A small training quadcopter carries each of its four motors on a separate arm, which is changed after a crash. Measure from the frame's centre, x outward along the arm.

- Motor axis at x = 112.5 mm. The motor is 28 mm across, with M3 holes on 16 and 19 mm circles and a shaft end 7 mm across underneath. Its rim needs protection from head-on knocks.
- Two flat plates clamp the root from above and below, out to x = 32.5 mm. M3 screws pass through at (14.1, 1.2) and (21.5, 1.9).
- The neighbouring arms begin at two planes through the centre, at +50° and −40° to x.
- Left and right corners must take the same spare.
- Thrust is 16 N upward. Movement at the motor should stay under 0.5 mm.
- Most frames are only built and rebuilt on a bench, so low cost comes first.
- 1,200 a year.

One spare for both hands means a flat piece with no top or bottom, so I rout it from sheet. Cost points to phenolic laminate, 5 mm thick.

The shank is 11.5 mm wide. At the outer screw hole 8.3 mm of that is left: 16 × 91 / 34.6 = 42 MPa, about a third of what the laminate bears. Stiffness falls short. Over the 80 mm from the clamp's edge the arm moves about 2.7 mm, so this sheet suits bench frames only; a flying arm needs carbon in the same outline.

Four short radial slots, 3.2 mm wide, cover both hole circles, so the motor fits either way round. An 8 mm hole clears the shaft. Two prongs reach 21 mm past the axis, 7 mm beyond the motor's rim. The root is mitred along the two centre planes and stops 0.05 mm short of each, so four arms meet without touching.

CAD program (CadQuery, mm):

```python
"""Arm. The mitred root faces its neighbours across the frame's two centre planes. Turned over, the arm serves the other hand."""

import math
import cadquery as cq

WHEELBASE = 225
ARM_ANGLE = 40  # from the cross axis
MOTOR_PITCHES = (16, 19)  # M3 pattern of 22xx motors
BOARD_SQUARES = (20, 30.5)  # M3 flight-stack patterns
M3_HOLE = 3.2
ARM_T = 5
MOTOR_R = WHEELBASE / 2
ARM_W = 11.5
SHAFT_RELIEF = 8
ROOT_GAP = 0.1  # between the mitred roots
ROOT_TIP = 3
PAD = [(-18, ARM_W / 2, 5), (-11.5, 8.5, 3), (-9.3, 10.5, 1.5), (-4, 10.5, 1.5), (-2.3, 9.2, 1.5), (2.5, 9.2, 1.5), (4.3, 10.7, 2),
       (9.8, 11.8, 2), (21, 7.8, 1), (21, 5, 1), (9.7, 3.2, 2.5)]  # half of it, from the motor axis


def outline(corners):
    """A face from corners (x, y, radius)."""
    points = [c[:2] for c in corners]
    sketch = cq.Sketch().polygon(points + points[:1])
    for x, y, radius in corners:
        if radius:
            sketch = sketch.vertices(cq.selectors.NearestToPointSelector((x, y, 0))).fillet(radius).reset()
    return sketch


def both_ends(half):
    """Half an outline, completed about y = 0."""
    return [(x, -y, r) for x, y, r in half if y] + half[::-1]


def turned(x, y, degrees):
    c, s = math.cos(math.radians(degrees)), math.sin(math.radians(degrees))
    return x * c - y * s, x * s + y * c


rear_tip = turned(ROOT_GAP / 2, ROOT_TIP, -ARM_ANGLE)
front_tip = turned(ROOT_TIP, ROOT_GAP / 2, -ARM_ANGLE)
slope = math.tan(math.radians(ARM_ANGLE))
root = [(rear_tip[0] + (ARM_W / 2 - rear_tip[1]) * slope, ARM_W / 2, 1), (*rear_tip, 1), (*front_tip, 1),
        (front_tip[0] + (ARM_W / 2 + front_tip[1]) / slope, -ARM_W / 2, 1)]
near, far = (p / 2 for p in MOTOR_PITCHES)

motor_holes = (
    cq.Workplane("XY", origin=(MOTOR_R, 0, 0))
    .circle(SHAFT_RELIEF / 2)
    .polarArray((near + far) / 2, 45, 360, 4)
    .slot2D(far - near + M3_HOLE, M3_HOLE)
    .extrude(ARM_T)
)
board_holes = (
    cq.Workplane("XY")
    .pushPoints([turned(p / 2, p / 2, -ARM_ANGLE) for p in BOARD_SQUARES])
    .circle(M3_HOLE / 2)
    .extrude(ARM_T)
)
arm = (
    cq.Workplane("XY")
    .placeSketch(outline(root + both_ends([(MOTOR_R + x, y, r) for x, y, r in PAD])))
    .extrude(ARM_T)
    .cut(motor_holes)
    .cut(board_holes)
)

result = arm
```
